Two parallel rails need a support at mid-length that also holds the fixed end of a drag chain. Heights are from the bench, widths from the midline between the rails.

1. Rails: 20 × 20 mm slotted profile with 1.5 mm corner radii, centred at 45 mm each side, undersides at 20 mm.
2. Carriage wheels squeeze the rails together with up to 165 N a side. A sideways pull on the carriage also lifts one rail with 111 N.
3. A nut bracket 44 mm wide passes along the midline, down to 15 mm.
4. Wheel axles pass at 61 to 70 mm, down to 13.5 mm.
5. Chain bracket: 16 mm wide, centred at 80 mm on one side. Its floor is 2 mm thick, with two 3.2 mm holes 8 mm apart along the rails.
6. A 4.5 mm cable and two thin wires lie under one rail, up to 56 mm out.
7. The bench can only be reached from above.

Build 50 a year.

Everything here except the holes lies in one outline, so a laser cuts it from 20 mm acrylic sheet. The rail seats are then milled to height.

The rails rest at 20 mm, and lips 3 mm high keep them from closing in. Above the rail's rounded corner 1.5 mm of each lip is in contact, so it bears 165 / (1.5 × 20) = 5.5 MPa. The 1 mm radius at its root stays inside the rail's own 1.5 mm corner.

Between the lips the block drops to a bar 13 mm high in a trough 46 mm wide. The nut bracket clears it by 2 mm below and 1 mm at each side.

For the chain, a ledge 7 mm high runs out to 88 mm on one side, well under the axles. Its two M3 threads take 8 mm screws, which reach 6 mm deep through the bracket's floor and stay off the bench.

Arches under the rails hold the M5 rail screws' heads and leave room for the cable. Two 5.5 mm bench holes, 58 mm apart, lie between the rails.

CAD program (CadQuery, mm):

```python
"""Anchor sleeper."""

import cadquery as cq

PROFILE = 20
RAIL_SPACING = 90
AXIS_HEIGHT = 30
END_PLATE = (120, 2 * AXIS_HEIGHT)
BRACKET_WIDTH = 44
CLEAR = {2: 2.4, 3: 3.2, 4: 4.5, 5: 5.5}  # clearance holes
SLEEPER_SHEET = 20
SLEEPER_BAR = 13  # the nut bracket passes over it
SLEEPER_LIP = 3  # stands against the rail's inner face
SLEEPER_ARCH = (20, 6.5, 1.5)  # width, height, outward of the rail's middle: room for the rail's screw and the fixed cables
SLEEPER_END = 12  # the wheels' nuts pass over it
SLEEPER_R = 1
BENCH_HOLES = 58  # for M5 bolts or 5 mm wood screws, driven from above between the rails
TOE = 7  # height of the ledge for the drag chain
CHAIN = (16, 12.5, 10)  # drag chain: width, height, width inside
CHAIN_Y = 80
CHAIN_END = (20, 2, 8)  # end bracket: length, floor, distance of its two screws
HALF = PROFILE / 2
RAIL_Y = RAIL_SPACING / 2
RAIL_UNDERSIDE = AXIS_HEIGHT - HALF
TROUGH = BRACKET_WIDTH + 2
CHAIN_SCREWS = [side * CHAIN_END[2] / 2 for side in (-1, 1)]


def sleeper(middle=SLEEPER_BAR, toe=False):
    """The bench is y = 0. middle is the height between the lips."""
    end, lip, seat = END_PLATE[0] / 2, RAIL_Y - HALF, RAIL_UNDERSIDE
    width, height, outward = SLEEPER_ARCH
    arch = (
        cq.Workplane("XY")
        .center(RAIL_Y + outward, 0)
        .rect(width, 2 * height)
        .extrude(SLEEPER_SHEET)
        .edges("|Z")
        .fillet(SLEEPER_R)
    )
    piece = (
        cq.Workplane("XY")
        .polyline([
            (0, 0), (end, 0), (end, SLEEPER_END), (RAIL_Y + HALF, seat), (lip, seat), (lip, seat + SLEEPER_LIP),
            (TROUGH / 2, seat + SLEEPER_LIP), (TROUGH / 2, middle), (0, middle),
        ])
        .close()
        .extrude(SLEEPER_SHEET)
        .edges("|Z")
        .edges(cq.selectors.NearestToPointSelector((lip, seat, SLEEPER_SHEET / 2)))
        .fillet(SLEEPER_R)
        .edges("|Z")
        .filter(lambda e: abs(e.Center().x - TROUGH / 2) < 0.01)
        .fillet(SLEEPER_R)
        .cut(arch)
    )
    piece = piece.union(piece.mirror("YZ"))
    if toe:
        length = CHAIN_Y + CHAIN[0] / 2 - end
        ledge = cq.Workplane("XY").box(length, TOE, SLEEPER_SHEET, centered=False)
        piece = piece.union(ledge.translate((-end - length, 0, 0)))
    return (
        piece.copyWorkplane(underside())
        .pushPoints([(side * x, 0) for x in (RAIL_Y, BENCH_HOLES / 2) for side in (-1, 1)])
        .hole(CLEAR[5])
    )


def underside():
    """A sleeper's underside, with its origin in the middle of the sheet."""
    return cq.Workplane("XZ", origin=(0, 0, SLEEPER_SHEET / 2))


result = (
    sleeper(toe=True)
    .copyWorkplane(underside())
    .pushPoints([(-CHAIN_Y, z) for z in CHAIN_SCREWS])
    .hole(3)  # M3
)
```
